Design the earthed frame of a countertop cooking machine, 2,000 a year. Datum: machine centre on the bench; x right, y rear, z up; mm.

- Base: supports it at z 14, M4 feet at (±225, ±140). It drops through the opening in the shell's flange above the base, 495 × 305, corner radius 14.5.
- Slide plate: rests at z 152.5, M3 at (±233, ±95).
- Chamber walls: M3 at (±120, −138 and 100). They carry a 4.4 kg drawer that runs out 250. The chamber, x ±109, has its own floor with a 14 spout at (45, −140).
- Boards, screwed from above: holes 96 × 124 about (−182, 58), 94 × 140 about (180, −60). Cooling air leaves below the second.
- Right side: 80 fan at y −60, z 104; pumps at y 28 and 88, z 56; three holes, 12 across, with grommets: for tubes at y 36 and 80, z 102, and for leads at y 43, z 122.
- Left side: relay and filter at y 25 and 85, z 95; at y −110, z 130 a way through for the nut, 18 across flats, and the leads of the 16 stop button, which the shell holds.
- Tray cradle: screws at x −207 and −137, y −130.5 and −40.5.
- Guard between tray and mains wiring: M3 at (−222 and −155, −28.5), and in the left side at y −28.5, z 125.
- Earth: M4 studs at (−200, 138) and (165, 35).

Everything electrical needs one earthed metal body, and most of its interfaces lie on a floor and two sides. One sheet of 5052, 1.5 thick, bent to a channel, gives all three. At 2,000 a year, laser and brake need no tool of their own.

The floor is 300 deep and the sides stand 486 apart outside, so the frame passes the 495 × 305 opening. The sides turn in at the top to carry the slide plate. These ledges are only 9 wide, so a driver reaches the board screws, and widen to 17 in lobes 24 long where the plate's screws sit. They are bent before the sides.

Sheet this thin holds too little thread, so most screw holes take clinched nuts, studs and standoffs. An 80 × 116 opening lets the air out under the second board. Two 70 × 220 windows save mass where the chamber has its own floor.

CAD program (CadQuery, mm):

```python
"""Chassis."""

import cadquery as cq

DEPTH = 360
FEET = [(x, y) for x in (-225, 225) for y in (-140, 140)]
BUTTON_Y, BUTTON_Z = -110, 130  # run and stop button: the shell holds it, and the frame's left side clears its nut and leads
PANEL_RIM = 4.5
TRAY_X = -172
TRAY_L = 150
TRAY_Y = -DEPTH / 2 + PANEL_RIM + TRAY_L / 2
CRADLE_LEGS = [(x, y) for x in (-35, 35) for y in (-30, 60)]
CHASSIS_T = 1.5
FLOOR_Z = 14
PLATE_Z = 152.5
FLOOR_TOP = FLOOR_Z + CHASSIS_T
CHASSIS_X, CHASSIS_Y, END_WALL_Y = 243, 150, 135
LEDGE, LEDGE_LOBE, LOBE_Y, LOBE_L = 9, 17, 95, 24
SPOUT_AT = (45, -140)
SPOUT_HOLE = 15
CHASSIS_WINDOW, CHASSIS_WINDOWS = (70, 220), [(-45, -8), (45, -8)]
WALL_FOOT_SCREWS = [(s * 120, y) for s in (-1, 1) for y in (-138, 100)]
LEDGE_SCREWS = [(s * 233, y) for s in (-1, 1) for y in (-LOBE_Y, LOBE_Y)]
GUARD_SCREWS_Y, GUARD_SCREWS_X, GUARD_SCREW_Z = -28.5, (-222, -155), 125
COOLER_Y, COOLER_Z, COOLER_PITCH = -60, 104, 71.5
PUMPS_Y, PUMP_Z, PUMP_PITCH, PUMP_PORT = (28, 88), 56, 48.5, 8
SUCTION_Z = 102
END_GROMMETS = [(PUMPS_Y[0] + PUMP_PORT, SUCTION_Z), (PUMPS_Y[1] - PUMP_PORT, SUCTION_Z), (43, 122)]
INDUCTION_AT = (180, -60)
INDUCTION_HOLES = (94, 140)
BOARD_AT = (-182, 58)
BOARD_HOLES = (96, 124)
RELAY_Y, FILTER_Y, MAINS_Z, MAINS_PITCH = 25, 85, 95, 60
EARTH_AT, DOCK_EARTH_AT = (-200, 138), (165, 35)
SMALL_GROMMET = (12, 8)
CLINCH_HOLE, STANDOFF_HOLE = {3: 4.2, 4: 5.4}, {3: 4.2, 4: 7.1}
BUTTON_BARREL = 16
UP = (True, True, False)


def bore(places, z0, z1, d):
    return cq.Workplane("XY", origin=(0, 0, z0)).pushPoints(places).circle(d / 2).extrude(z1 - z0)


def corners(size, about=(0, 0)):
    return [(about[0] + sx * size[0] / 2, about[1] + sy * size[1] / 2) for sx in (-1, 1) for sy in (-1, 1)]


def rounded_plate(places, z, length, width, r):
    """Sheets with rounded corners, standing on z."""
    return (
        cq.Workplane("XY", origin=(0, 0, z))
        .pushPoints(places)
        .box(length, width, CHASSIS_T, centered=UP)
        .edges("|Z")
        .fillet(r)
    )


def folded_tube(inset, r):
    """A block along y with rounded bends, inset from the chassis's outside."""
    return (
        cq.Workplane("XY", origin=(0, 0, FLOOR_Z + inset))
        .box(2 * (CHASSIS_X - inset), 2 * END_WALL_Y, PLATE_Z - FLOOR_Z - 2 * inset, centered=UP)
        .edges("|Y")
        .fillet(r)
    )


BOARD_POSTS, INDUCTION_POSTS = corners(BOARD_HOLES, BOARD_AT), corners(INDUCTION_HOLES, INDUCTION_AT)
CRADLE_SCREWS = [(TRAY_X + x, TRAY_Y + y) for x, y in CRADLE_LEGS]
COOLER_SCREWS = corners((COOLER_PITCH, COOLER_PITCH), (COOLER_Y, COOLER_Z))
PUMP_SCREWS = [(y + s * PUMP_PITCH / 2, PUMP_Z) for y in PUMPS_Y for s in (-1, 1)]
MAINS_SCREWS = [(y, MAINS_Z + s * MAINS_PITCH / 2) for y in (RELAY_Y, FILTER_Y) for s in (-1, 1)]
GUARD_SCREWS, GUARD_SIDE_SCREW = [(x, GUARD_SCREWS_Y) for x in GUARD_SCREWS_X], [(GUARD_SCREWS_Y, GUARD_SCREW_Z)]


def side_holes(x, places, d):
    return cq.Workplane("YZ", origin=(x, 0, 0)).pushPoints(places).circle(d / 2).extrude(1.5, both=True)


x = CHASSIS_X - CHASSIS_T / 2
ledge_z = PLATE_Z - CHASSIS_T
ledge_gap = cq.Workplane("XY", origin=(0, 0, ledge_z)).box(
    2 * (CHASSIS_X - LEDGE_LOBE), 2 * END_WALL_Y, CHASSIS_T, centered=UP
)

chassis = (
    folded_tube(0, 2 * CHASSIS_T)
    .cut(folded_tube(CHASSIS_T, CHASSIS_T))
    .cut(ledge_gap)
    # lets a driver down to the boards' screws
    .cut(
        rounded_plate(
            [(0, -2 * LOBE_Y), (0, 0), (0, 2 * LOBE_Y)], ledge_z, 2 * (CHASSIS_X - LEDGE), 2 * LOBE_Y - LOBE_L, 4
        )
    )
    .union(rounded_plate([(0, 0)], FLOOR_Z, 2 * CHASSIS_X - 10, 2 * CHASSIS_Y, 12))
    .cut(rounded_plate([INDUCTION_AT], FLOOR_Z, 80, 116, 8))  # the air leaves here, past the induction module
    .cut(rounded_plate(CHASSIS_WINDOWS, FLOOR_Z, *CHASSIS_WINDOW, 8))  # the chamber has a floor of its own
    .cut(bore([SPOUT_AT], FLOOR_Z, FLOOR_TOP, SPOUT_HOLE))
    .cut(bore(FEET, FLOOR_Z, FLOOR_TOP, CLINCH_HOLE[4]))
    .cut(bore(WALL_FOOT_SCREWS, FLOOR_Z, FLOOR_TOP, CLINCH_HOLE[3]))
    .cut(bore(BOARD_POSTS + INDUCTION_POSTS, FLOOR_Z, FLOOR_TOP, STANDOFF_HOLE[3]))
    .cut(bore(CRADLE_SCREWS, FLOOR_Z, FLOOR_TOP, 3.2))
    .cut(bore([EARTH_AT, DOCK_EARTH_AT], FLOOR_Z, FLOOR_TOP, 4))
    .cut(bore(GUARD_SCREWS, FLOOR_Z, FLOOR_TOP, 3.4))
    .cut(bore(LEDGE_SCREWS, ledge_z, PLATE_Z, CLINCH_HOLE[3]))
    .cut(side_holes(x, [(COOLER_Y, COOLER_Z)], 76))
    .cut(side_holes(x, COOLER_SCREWS, CLINCH_HOLE[4]))
    .cut(side_holes(x, [(y, PUMP_Z) for y in PUMPS_Y], 29))
    .cut(side_holes(x, PUMP_SCREWS, CLINCH_HOLE[3]))
    .cut(side_holes(x, END_GROMMETS, SMALL_GROMMET[0]))
    .cut(side_holes(-x, MAINS_SCREWS, CLINCH_HOLE[3]))
    .cut(side_holes(-x, GUARD_SIDE_SCREW, 3.4))
    .cut(side_holes(-x, [(BUTTON_Y, BUTTON_Z)], BUTTON_BARREL + 8))
)

result = chassis
```
